We need 300 a year of a support that brings supply air to an optical table and carries its pressure regulator. It stands on a leg's S235 steel cap, next to a rubber air spring.

Measure out from the spring's axis and up from the cap. The cap is flat to 101 mm. The spring's collar reaches 78 mm, up to height 20. Above it the rubber bulges in a 36 mm radius, centred 58 mm out and 60 mm up. I estimate, still to be tested, that it can come 6 mm nearer when the table drops and sways; it must never touch. The spring is lowered in from above after this part is in place.

The regulator's pipe points straight out at height 60. Its 18 mm shoulder seats 115 mm out, and its G1/4 thread reaches 7 mm in. An M5 elbow on one side takes the air on to the valves. Pressure is 6 bar at most. Someone may push down on the regulator with 200 N, 193 mm out.

The block is milled from S235, because it is welded to a cap of the same steel. It is 26 mm wide and 73 mm high.

Its inner side is hollowed to a 44 mm radius about the bulge's centre. That leaves 8 mm to the bulge, 7.5 mm at its moulded seam, and about 1.5 mm at full drop and sway. From height 60 up, the inner face is straight at 102 mm, so the spring can be lowered past it.

The foot runs from 84 to 96 mm. It clears the collar by 6 mm and leaves 5 mm of flat cap outside for the weld. From there the block leans out to the pipe's seat at 115 mm.

A push of 200 N acts 103 mm from the foot's middle. The foot, 12 x 26 mm, has a section modulus of 624 mm³, so it sees 20,600 / 624 = 33 MPa, low for this steel.

The M5 outlet is centred 8 mm behind the pipe's seat. Its 2 mm bore thus opens just beyond the end of the pipe's 7 mm thread and is not covered.

The model, in CadQuery:

```python
"""Pipe block."""

import math

import cadquery as cq

G14 = 13.16
G14_CORE = 11.8
BELLOWS_D = 188
BULGE_R = 36
SPRING_H = 120
EFFECTIVE_D = BELLOWS_D - 2 * BULGE_R  # the bulge's centre lies on this circle
Z_PIPE, BLOCK_W, BLOCK_GAP, BLOCK_R, BLOCK_IN, BLOCK_HEEL, BLOCK_OUT, Z_KNEE = SPRING_H / 2, 26, 8, 8, 84, 96, 115, 45
PIPE_TAP_H = 9.1
PIPE_DRILL_H = 11.2
FEED_X = 107
FEED_THREAD = 5
FEED_TAP_H = 4.8
FEED_DRILL_H = 6.1
FEED_BORE = 2
PIPE_PORT = cq.Workplane("YZ", origin=(BLOCK_OUT, 0, Z_PIPE))
FEED_PORT = cq.Workplane("XZ", origin=(FEED_X, BLOCK_W / 2, Z_PIPE))
TAP_DRILL = {3: 2.5, 5: 4.2, 6: 5, 10: 8.5}


def pipe_block_side():
    """The outline of the pipe's block, from the spring's axis: it follows the bulge and leans out from its foot."""
    top, hollow = Z_PIPE + BLOCK_W / 2, BULGE_R + BLOCK_GAP
    axis = EFFECTIVE_D / 2
    sweep = math.acos((BLOCK_IN - axis) / hollow)
    return (
        cq.Workplane("XZ")
        .moveTo(BLOCK_IN, 0)
        .lineTo(BLOCK_HEEL, 0)
        .lineTo(BLOCK_OUT, Z_KNEE)
        .lineTo(BLOCK_OUT, top)
        .lineTo(axis + hollow, top)
        .lineTo(axis + hollow, Z_PIPE)
        .threePointArc(
            (axis + hollow * math.cos(sweep / 2), Z_PIPE - hollow * math.sin(sweep / 2)),
            (BLOCK_IN, Z_PIPE - hollow * math.sin(sweep)),
        )
        .close()
    )


block = pipe_block_side().extrude(BLOCK_W / 2, both=True)
block = block.edges("|X").edges(">Z").fillet(BLOCK_R)

block = (
    block
    .cut(PIPE_PORT.circle(G14 / 2).extrude(-PIPE_TAP_H))
    .cut(PIPE_PORT.circle(G14_CORE / 2).extrude(-PIPE_DRILL_H))
    .cut(FEED_PORT.circle(FEED_THREAD / 2).extrude(FEED_TAP_H))
    .cut(FEED_PORT.circle(TAP_DRILL[FEED_THREAD] / 2).extrude(FEED_DRILL_H))
    .cut(FEED_PORT.circle(FEED_BORE / 2).extrude(BLOCK_W / 2))
)

result = block
```
